- Holds a status lamp in the front panel of a server supply, pushed in by hand.
- Panel: 0.8 steel, round hole 4.8.
- Lamp: 3 mm LED, 5.2 long, with a rim 3.8 across and 1 thick at its back; leads 2.54 apart. It is fitted from behind, its tip visible from the front.
- Behind the panel a steel plate stands 3.2 from the hole's axis on one side.
- The lamp's leads must not touch the sheet.
- Only the pull of two thin wires loads it. Indoor air, about 50 °C.
- 50,000 a year.

Two snaps are needed, one into the panel and one round the lamp, so I choose a soft TPE and make the holder a plain moulded grommet. Glue and a nut both drop out.

A front flange 6 across and 1 thick covers the hole's edge. The body fills the 4.8 hole, and a barb 5.8 across grips behind the sheet. It tapers rearward so that it pushes in from the front. The barb's 2.9 radius also stays clear of the plate at 3.2.

Inside, a 3 mm bore passes the lamp's dome, and its tip stands about 0.4 out of the flange. The rim sits in a groove 1 long and 3.8 across. Behind that a lip closes back to 3 mm, flared to 3.6 at the mouth so the rim can be pressed past it. The sleeve surrounds the lamp's base, so the leads start well behind the sheet.

The model, in CadQuery:

```python
"""LED holder. A grommet: its barb snaps behind the panel, and its lip behind the lamp's flange."""

import cadquery as cq

T = 0.8  # the panel's sheet
LED_BACK = 3.8
LED_D = 3
HOLDER_D = 4.8
HOLDER_FLANGE = 6

r, bore, rim = HOLDER_D / 2, LED_D / 2, HOLDER_FLANGE / 2

result = (
    cq.Workplane("XZ")
    .moveTo(bore, -1)
    .lineTo(rim - 0.4, -1)
    .tangentArcPoint((rim, -1 + 0.4), relative=False)
    .lineTo(rim, 0)
    .lineTo(r, 0)
    .lineTo(r, T)
    .lineTo(r + 0.5, T)
    .lineTo(r + 0.5, T + 0.4)
    .lineTo(r + 0.3, LED_BACK)
    .lineTo(r - 0.1, LED_BACK + 0.8)
    .lineTo(bore + 0.3, LED_BACK + 0.8)
    .lineTo(bore, LED_BACK)
    .lineTo(bore + 0.4, LED_BACK)
    .lineTo(bore + 0.4, LED_BACK - 1)
    .lineTo(bore, LED_BACK - 1)
    .close()
    .revolve(360, (0, 0, 0), (0, 1, 0))
)
```
